- Datum: robot centre at floor level; u outboard to the right, y aft, z up.
- The part swings the robot's right drive wheel and holds its motor and gears; a cover closes it outboard, on three ST2.2 × 6.5 screws, and rides on the pivot pin with a 4.2 mm bore.
- Pivot: 4 mm pin at y −54, z 31, between walls at u 108.5 and 147.
- Axle: y 0, z 36, in two bushes 5 × 9 × 5. Tyre: 18 mm, centred on u 119; hub hollow from outboard, 56 mm wide, to u 119.
- Motor: can 24.4 × 30.8, front at u 129, boss 6.45, M3 threads 17 apart; axis y −52.3, z 49.5.
- Gears: centres 15, 18 and 21 mm apart from motor to axle, u 131 to 142.9, up to 34 mm across. Two idle pins, 2 × 20, start at u 125.3.
- Spring: hooks on at u 141.4, y −55, z 69, with 12 N aft.
- A fixed saddle stops it above the axle.
- The wall at u 108.5 has a notch in which the motor's sleeve swings, 28.6 mm across there; the notch's rear end stops the arm 29° down.
- Worst wheel load 66 N; axle torque 0.7 N·m.
- 60,000 a year.

The case must keep four shafts parallel and carry a wheel standing inboard of it. One ABS moulding fixes every centre distance.

The gear box has 1.8 mm walls and opens outboard, so pins, gears and cover go in from one side. The inner bush sits in a 13 mm boss that reaches into the hollow hub, to u 119. The tyre's centre is then only 2.5 mm from that bush's middle. With the second bush 10.1 mm further out, 66 N puts 82 N on the inner one. At the boss's root that gives 82 × 7.5 / 167 = 4 MPa. Full torque forward adds the last gear's push, 45 N down and 8.8 mm beyond the second bush, and the tyre's thrust of 19 N. The inner bush then bears 125 N, and the root 125 × 7.5 / 167 = 5.6 MPa, still low for ABS.

A sleeve about 29 mm across surrounds the motor, which is screwed against the box's floor. Small bosses lengthen the idle pins' seats. Draft narrows the pivot bore from 4.8 mm at each end to 4.2 mm inside; the cover must steady the arm. A horn 3 mm thick rises to the spring and has a 2 mm hole. Three bosses take the cover's screws.

The part in CadQuery (millimetres):

```python
"""Right arm case. It is drawn as the left one, with x as u, and mirrored at the end; in the result u is -x."""

import math
import cadquery as cq

DRAFT, FINE = 1.0, 0.5  # degrees; FINE on the motor's sleeve and the screws' pilot holes
CLEAR = 3.2
SMALL_BOSS = 4.6
SMALL_PILOT = 1.7
GRIP = 0.06  # of a pressed seat in plastic
SIDES = (1, -1)
TYRE_D = 72
AXLE = (0, TYRE_D / 2)
PIVOT = (-54, 31)
WHEEL_STAGES = ((0.5, 12, 48), (0.6, 12, 48), (0.75, 12, 44))  # module, pinion, wheel: 58.7 to 1
ARM_ANGLE = 14.5  # the gear line falls from the motor to the axle
ARM_X = 129
ARM_FLOOR = 130.8
ARM_RIM = 142.9
ARM_R = 19.8
NOSE_R = 15
WELL_X = (108.5, 147)
SLEEVE_D = 28.6
BUSH_X = (119, 129.1)
GEAR_PIN = (125.3, 145.3)
SPRING_X, SPRING_Z, SPRING_Y = 141.4, 69, (-52, 30)
WHEEL_MOTOR = (24.4, 30.8, 2, 17, 3, 4)  # size 370: can, length, shaft; the screws' spacing, thread and depth


def disc(d, places, a, b, draft=DRAFT):
    """Round prisms at places (y, z), from x = a to x = b, narrowing toward b."""
    return cq.Workplane("YZ", origin=(a, 0, 0)).pushPoints(places).circle(d / 2).extrude(b - a, taper=draft)


def hull(circles, a, b, draft=DRAFT):
    """A prism of the outline round circles (y, z, r), given anticlockwise, from x = a to x = b, narrowing toward b."""
    pairs = list(zip(circles, circles[1:] + circles[:1]))
    ways = [math.atan2(q[1] - p[1], q[0] - p[0]) - math.acos((p[2] - q[2]) / math.dist(p[:2], q[:2])) for p, q in pairs]
    on = lambda c, way: (c[0] + c[2] * math.cos(way), c[1] + c[2] * math.sin(way))
    outline = cq.Workplane("YZ", origin=(a, 0, 0)).moveTo(*on(circles[0], ways[0]))
    for (_, q), way, after in zip(pairs, ways, ways[1:] + ways[:1]):
        outline = outline.lineTo(*on(q, way)).threePointArc(on(q, way + (after - way) % math.tau / 2), on(q, after))
    return outline.close().extrude(b - a, taper=draft)


def lean(height, draft=FINE):
    return height * math.tan(math.radians(draft))


def toward(point, angle, along, across=0):
    sin, cos = math.sin(math.radians(angle)), math.cos(math.radians(angle))
    return point[0] + along * cos - across * sin, point[1] + along * sin + across * cos


def centres(stages):
    return [module * (pinion + wheel) / 2 for module, pinion, wheel in stages]


WHEEL_SHAFTS = [toward(AXLE, -ARM_ANGLE, -sum(centres(WHEEL_STAGES)[k:])) for k in range(4)]  # motor, two clusters, axle
ARM_SCREWS = [toward(WHEEL_SHAFTS[0], -ARM_ANGLE, -11.5)] + [toward(AXLE, -ARM_ANGLE, -13, s * 15.8) for s in SIDES]
WHEEL_MOTOR_SCREWS = [toward(WHEEL_SHAFTS[0], -ARM_ANGLE, 0, s * WHEEL_MOTOR[3] / 2) for s in SIDES]


def arm_outline(inset=0):
    return [(*WHEEL_SHAFTS[0], NOSE_R - inset), (*AXLE, ARM_R - inset)]


def make_left_arm_case():
    motor = WHEEL_SHAFTS[0]
    horn = [(SPRING_Y[0] - 3, SPRING_Z, 3), (motor[0] - 2.7, motor[1] + 10, 5.2)]
    case = (
        hull(arm_outline(), ARM_RIM, ARM_X)
        .union(disc(8.8, [PIVOT], ARM_RIM, WELL_X[0] + 0.3))
        .union(hull([(*PIVOT, 1.7), (*motor, 1.7)], ARM_RIM, WELL_X[0] + 1.2))
        .union(disc(SLEEVE_D + 2 * lean(ARM_X - WELL_X[0]), [motor], ARM_X + 0.3, WELL_X[0] - 2.3, FINE))
        .union(hull(horn, ARM_RIM, 2 * SPRING_X - ARM_RIM, 0))
        .cut(disc(2, [(SPRING_Y[0] - 3, SPRING_Z)], ARM_X, ARM_RIM, 0))
        .cut(hull(arm_outline(1.8), ARM_RIM, ARM_FLOOR))
        .cut(disc(WHEEL_MOTOR[0] + 0.6, [motor], WELL_X[0] - 3, ARM_X, FINE))
    )
    # seats for motor, pins and bushes
    case = (
        case.union(disc(13, [AXLE], ARM_X, BUSH_X[0]))
        .union(disc(13, [AXLE], ARM_FLOOR, BUSH_X[1] + 5))
        .union(disc(SMALL_BOSS + 0.3, ARM_SCREWS, ARM_FLOOR, ARM_RIM))
    )
    for mouth, way in ((BUSH_X[0], 1), (BUSH_X[1] + 5, -1)):
        case = case.cut(disc(9 - GRIP, [AXLE], mouth, mouth + 5 * way, 0))
        case = case.cut(disc(10.2, [AXLE], mouth, mouth + 2.5 * way, 15))
    case = (
        case.cut(disc(7.6, [AXLE], BUSH_X[0], ARM_FLOOR))
        .cut(disc(6.55, [motor], ARM_X, ARM_FLOOR, 0))
        .cut(disc(CLEAR, WHEEL_MOTOR_SCREWS, ARM_X, ARM_FLOOR, 0))
        .union(disc(4.6, WHEEL_SHAFTS[1:3], ARM_X, GEAR_PIN[0] - 1))
        # the pins are pressed home, and stand square for the cover
        .cut(disc(2 - GRIP / 3, WHEEL_SHAFTS[1:3], GEAR_PIN[0], ARM_FLOOR, 0))
        # a cone at the mouth of a hole that a pin has to find
        .cut(disc(2 + 0.8, WHEEL_SHAFTS[1:3], ARM_FLOOR, ARM_FLOOR - 0.8, 30))
        .cut(disc(SMALL_PILOT + 0.05, ARM_SCREWS, ARM_RIM, ARM_RIM - 5.5, FINE))
    )
    for end in (WELL_X[0], ARM_RIM):
        case = case.cut(disc(4.76, [PIVOT], end, ARM_X - 3))
    return case.cut(disc(4.2, [PIVOT], WELL_X[0], ARM_RIM, 0))


result = make_left_arm_case().mirror("YZ")
```
